- Needed: 180 a year, three per machine.
- Job: removable side plate of a robot shoulder. It supports the free ends of two shafts and comes off to change endless belts.
- Datum: shoulder axis on the inner face; x outward, y up, mm.
- Bearings 608 (22 x 7) at (0, 0) and (0, 64). Their outer rings must slide; a wave washer, 1.2 high when fitted, presses each inward with 30 N. They reach 1.7 out of the inner face.
- Ties from the opposite plate at (34.9, 63.0) and (-23.1, -40.9): 6 mm spigots 4 long, M4 threads in their ends.
- Belt idler on an M5 screw at (17.6, 49), movable 1.5 either way in x.
- Ceiling plate at y 133: M4 screws at x ±21.
- A motor faces it; its two lower screws, at (±15.5, 95.3), need a key from this side.
- The shoulder belt pulls 113 N.

This plate must return to the same place after each belt change, without upsetting the shafts. Two reamed holes of 6 take the ties' spigots and set its position; the M4 screws only hold it. The holes are reamed in the set-up that bores the bearing seats.

It is 7.94 thick 6061, cut by laser and then bored. The seats are 22.01, so the outer rings slide and the washers can take up end play. They are 6.5 deep: 1.2 for the washer and 5.3 for the bearing. A lip of 1.4 remains for the washer to push on.

The idler's hole is a slot with 3 of travel, which tightens the belt without another piece. A window of 50 x 34 lets a key reach the motor's lower screws.

The top edge takes two M4 threads 11 deep.

The part in OpenSCAD (millimetres):

```openscad
// Outer cheek.

$fn = 96;

PLATE_Z = 628;
SHOULDER_Z = 495;
CHEEK_T = 7.94;
CHEEK_TOP = PLATE_Z - SHOULDER_Z;
COUNTER_Y = 64;  // centres for belts of 300 and 200
MOTOR_Y = 110.8;
IDLER_AT = [17.6, 49];
IDLER_TAKE_UP = 1.5;
BEARING_D = 22;
SEAT_DEPTH = 6.5;
LIP_D = 17;
TIE_SPIGOT = 6;  // the ties' spigots set the outer cheek on the motor cheek: the shafts skew by 3 minutes of arc at most
TIE_SPIGOT_L = 4;
TIES = [for (p = [[72, 61], [47, -119.5]]) p[0] * [cos(p[1]), sin(p[1])]];
CHEEK_FOOT = [[44, 52], [18, -12], [-14, -50]];
CHEEK_B_OUTLINE = concat([[-30, CHEEK_TOP], [44, CHEEK_TOP]], CHEEK_FOOT, [[-30, -50]]);
CHEEK_B_XS = [-21, 21];
CORNER_R = 6;
M4 = 4;
M4_PITCH = 0.7;
M4_CLEARANCE = 4.5;
M5_CLEARANCE = 5.5;
LEAD_IN = 0.3;
SLIDING = 0.01;
SEATS = [[0, 0], [0, COUNTER_Y]];
CHEEK_WINDOW_AT = [-3, COUNTER_Y / 2 - 2];
eps = 0.01;


module rounded_rectangle(size, r) {
    offset(r = r)
        square([size[0] - 2 * r, size[1] - 2 * r], center = true);
}

module slot(centres, d) {
    hull()
        for (x = [-centres / 2, centres / 2])
            translate([x, 0]) circle(d = d);
}

// A hole up from z = 0.
module bore(d, depth) {
    translate([0, 0, -eps]) cylinder(d = d, h = depth + eps);
}

// A 45 degree chamfer, 1 deep, on the mouth of a hole up from z = 0.
module mouth(d) {
    translate([0, 0, -eps])
        cylinder(r1 = d / 2 + eps, r2 = d / 2 - 1, h = 1 + eps);
}

module tapped_hole(size, pitch, depth) {
    bore(size - pitch, depth + 2 * pitch);
    bore(size, depth);
}

// They are reamed in the set-up that bores the bearing seats.
module tie_seat() {
    depth = TIE_SPIGOT_L + 0.5;
    bore(TIE_SPIGOT - 0.2, depth + 0.5);
    bore(TIE_SPIGOT, depth);
    mouth(TIE_SPIGOT + 2 * LEAD_IN);
}

module bearing_seat(fit) {
    bore(BEARING_D + fit, SEAT_DEPTH);
    mouth(BEARING_D + 1);
}

module cheek_outline() {
    difference() {
        union() {
            offset(r = CORNER_R) offset(delta = -CORNER_R)
                polygon(CHEEK_B_OUTLINE);
            // the top corners stay sharp
            translate([-30, CHEEK_TOP - 2 * CORNER_R])
                square([74, 2 * CORNER_R]);
        }
        translate(CHEEK_WINDOW_AT) rounded_rectangle([32, 20], 8);
        for (p = SEATS)
            translate(p) circle(d = LIP_D);
        translate([4, MOTOR_Y - 10])  // a key reaches the motor's screws through it
            rounded_rectangle([50, 34], 8);
        translate(IDLER_AT) slot(2 * IDLER_TAKE_UP, M5_CLEARANCE);
        for (p = TIES)
            translate(p) circle(d = M4_CLEARANCE);
    }
}

difference() {
    linear_extrude(height = CHEEK_T) cheek_outline();
    for (p = SEATS)
        translate([p[0], p[1], 0]) bearing_seat(SLIDING);
    for (x = CHEEK_B_XS)
        translate([x, CHEEK_TOP, CHEEK_T / 2])
            rotate([90, 0, 0]) tapped_hole(M4, M4_PITCH, 11);
    for (p = TIES)
        translate([p[0], p[1], 0]) tie_seat();
}
```
